Two geared fingers of a toy robot's gripper turn in this part, which closes the gripper's housing from below. From the lift axis: the housing's rim lies 6.2 mm below and spans 17.5 mm ahead to 24 behind and 43.6 across; the fingers turn 4 mm ahead, 11 to either side, with hubs 9 mm high whose undersides lie 15.5 mm below, the left one on a 5.3 mm bore, the right one hung from a servo and relieved by 0.3 mm underneath, with a like bore 4.2 mm deep and a screw head 1.6 mm high at the top of it. They swing out by 15° and in by 25°. Screws of 2 × 10 mm go up into the housing at 19.5 mm behind, 2 left, and 19.8 behind, 15 right, through a 2 mm floor above. If the left finger alone is blocked, the stalled servo loads its pivot with 32 N at half the hub's height; cheeks stand 51 mm apart, but the nuts on them, 20 mm behind the axis, leave only 44.6 mm; 5,000 a year.

The hubs need a floor at 15.5 mm below the axis, so the part is a shallow tray, 10.8 mm deep with 1.5 mm walls, that carries on the housing's outline. Its rear curves up to the rim.

The left finger has no other bearing. It turns on a 5 mm post, 8.8 mm high, moulded in one with the floor. At the post's cored root 32 N × 4.5 mm / 11.8 mm³ is 12 MPa. The 1.5 mm floor round the post bends harder: 6 × 32 N × 5.25 mm / (2π × 2.5 mm × (1.5 mm)²) is about 29 MPa if the floor is held all round. Ahead of the post and beside it, though, the floor ends free, so the floor behind may carry up to twice that, 57 MPa. ABS yields at some 40 MPa: as drawn, a stall can bend the floor for good. It must grow downward to 2.5 mm, which leaves the hubs where they are; then 6 × 32 N × 5.75 mm / (2π × 2.5 mm × (2.5 mm)²) is 11.2 MPa, and even doubled only 22.5 MPa. The right finger hangs on its servo, and a stub 2.4 mm high only steadies it.

Opened fingers would strike the side walls. The walls therefore end about 1 mm ahead of the axis, and everything in front is open above the floor.

Two columns take the screws. Their heads sink to within 2 mm of the rim, so 10 mm screws reach the housing. The core forms inside and opening together, and the walls' front edges lean 3.5° so that the mould halves close cleanly.

The part in CadQuery (millimetres):

```python
"""Gripper base."""

import math
import cadquery as cq

PITCH = 20  # how far the fingers' opening is cut ahead of the front
LEAD_IN = 0.4
DRAFT = 0.6
SHUT_OFF = 3.5  # lean of the edges along which a mould's halves close on each other
CLEAR_D = 2.3
HOOD_FRONT = -17.5
HOOD_BACK = 24
HOOD_W = 43.6
HOOD_RIM = -6.2
HOOD_R = 4
BASE_Z = -17
BASE_T = 1.5
SLOT_END = -1.2
SEAM_X, SEAM_W, BASE_BEVEL = 4, 0.5, 0.9  # behind the seam the base curves up, with a bevel on each side
GRIPPER_SCREWS = [(19.5, -2), (19.8, 15)]  # their bosses stand clear of the side walls and the servos
JAW_X = -4
JAW_Y = 11
ARM_H = 9
POST_D = 5
SIDES = (-1, 1)  # left, right


def lean(height, angle=DRAFT):
    return height * math.tan(math.radians(angle))


def rib(length, thickness, height):
    """A drafted rib on z = 0; length and thickness are those of its top."""
    return (
        cq.Workplane("XY")
        .rect(length + 2 * lean(height), thickness + 2 * lean(height))
        .extrude(height, taper=DRAFT)
    )


def gripper_outline(inset=0):
    return (
        cq.Sketch()
        .push([((HOOD_FRONT + HOOD_BACK) / 2, 0)])
        .rect(HOOD_BACK - HOOD_FRONT - 2 * inset, HOOD_W - 2 * inset)
        .reset()
        .vertices("<X")
        .fillet(HOOD_R - inset)
        .reset()
    )


def base_body(inset=0):
    low = BASE_Z + BASE_T * bool(inset)
    side_view = (
        cq.Workplane("XZ")
        .moveTo(HOOD_FRONT - 1, HOOD_RIM)
        .lineTo(HOOD_FRONT - 1, low)
        .lineTo(SEAM_X, low)
        .tangentArcPoint((HOOD_BACK - 1.6 * inset, HOOD_RIM), relative=False)
        .close()
        .extrude(HOOD_W, both=True)
    )
    rim_down = cq.Plane(origin=(0, 0, HOOD_RIM), xDir=(1, 0, 0), normal=(0, 0, -1))
    return (
        cq.Workplane(rim_down)
        .placeSketch(gripper_outline(inset))
        .extrude(HOOD_RIM - BASE_Z, taper=DRAFT)
        .intersect(side_view)
    )


def finger_slot(low):
    """What lies ahead of the base's side walls, from that height up."""
    foot, top = (SLOT_END + lean(z - BASE_Z - BASE_T, SHUT_OFF) for z in (low, HOOD_RIM))
    return (
        cq.Workplane("XZ")
        .polyline([(HOOD_FRONT - PITCH, low), (foot, low), (top, HOOD_RIM), (HOOD_FRONT - PITCH, HOOD_RIM)])
        .close()
        .extrude(HOOD_W, both=True)
    )


floor = BASE_Z + BASE_T
depth = HOOD_RIM - BASE_Z

cavity = base_body(1.5)
for x, y in GRIPPER_SCREWS:
    cavity = cavity.cut(cq.Solid.makeCone(3.8, 3.7, depth, cq.Vector(x, y, BASE_Z)))
base = base_body().cut(cavity)

belly = ((HOOD_BACK - SEAM_X) ** 2 + depth ** 2) / (2 * depth)  # radius of the curved rear
bevels = (
    cq.Workplane("YZ", origin=(SEAM_X, 0, 0))
    .pushPoints([(side * HOOD_W / 2, BASE_Z) for side in SIDES])
    .polygon(4, 2 * BASE_BEVEL)
    .revolve(90, (0, BASE_Z + belly), (-1, BASE_Z + belly))
)
base = base.cut(bevels)
for side in SIDES:
    base = base.cut(rib(SEAM_W, 0.6, depth).translate((SEAM_X, side * HOOD_W / 2, BASE_Z)))
base = base.cut(finger_slot(floor))

for side, height in ((-1, ARM_H - 0.2), (1, 2.4)):  # pivots of the fingers
    post = (
        cq.Workplane("XZ", origin=(JAW_X, side * JAW_Y, floor))
        .polyline([
            (0, 0),
            (POST_D / 2, 0),
            (POST_D / 2 - lean(height - LEAD_IN), height - LEAD_IN),
            (POST_D / 2 - lean(height) - LEAD_IN, height),
            (0, height),
        ])
        .close()
        .revolve(360, (0, 0), (0, 1))
    )
    base = base.union(post).cut(
        cq.Solid.makeCone(1.1, 1, height, cq.Vector(JAW_X, side * JAW_Y, BASE_Z))
    )

for x, y in GRIPPER_SCREWS:
    base = base.cut(cq.Solid.makeCone(2.4, 2.3, depth, cq.Vector(x, y, BASE_Z - 2)))
base = base.cut(
    cq.Workplane("XY", origin=(0, 0, HOOD_RIM - 2))
    .pushPoints(GRIPPER_SCREWS)
    .circle(CLEAR_D / 2)
    .extrude(2, both=True)
)

result = base
```
